- Closes an unused connector opening in the end wall of an electrical housing, so that a test finger pressed with 10 N can't enter.
- Datum: centre of the opening on the wall's outer face; depth runs inward.
- Opening: 13 wide x 6.3 high. The wall's inner face is at depth 1.5.
- Behind the wall, a floor lies 1.3 below the datum, starting at depth 1.65.
- A rib 10 wide stands on that floor with its front at depth 2.7, leaning back 15°, up to 1.5 above the datum.
- The panel goes in from inside, before the floor and rib are brought up from below.
- It should look flush from outside, and stay in without glue or tools.
- Indoor board, -40 to +70 °C, flame-retardant; 100,000 a year.

Since the panel is fitted from inside, a flange can hold it and nothing has to snap. The front is a 12.8 x 6.1 mm block with 0.1 mm of room all round. It is 1.55 mm thick, so its face is flush with the wall while the flange lies just behind it.

The flange is 1 mm thick and overlaps the wall by 1 mm at both sides and the top. Its lower edge stops 1.1 mm below the centre, 0.2 mm above the floor. Its back is at depth 2.55, so the rib traps it with 0.2 mm of play at its lower edge and takes the finger's push.

PC-ABS V0 matches the housing's colour and flame rating. It is injection moulded, parting on the flange's face, with no slides.

The model, in CadQuery:

```python
"""Blanking panel. The origin is the brief's datum; z points into the housing, and y points down."""

import cadquery as cq

PLAY = 0.2
PORT = (13, 6.3)
PORT_Z = 10.5
PANEL_T = 1.55
PANEL_FLANGE = 1
DECK = 9.2

panel = cq.Workplane("XY").rect(PORT[0] - PLAY, PORT[1] - PLAY).extrude(PANEL_T)

# flange behind the end wall
v0 = -PORT[1] / 2 - PANEL_FLANGE
v1 = PORT_Z - DECK - PLAY
flange = (
    cq.Workplane("XY", origin=(0, 0, PANEL_T))
    .moveTo(0, (v0 + v1) / 2)
    .rect(PORT[0] + 2 * PANEL_FLANGE, v1 - v0)
    .extrude(PANEL_FLANGE)
)

result = panel.union(flange)
```
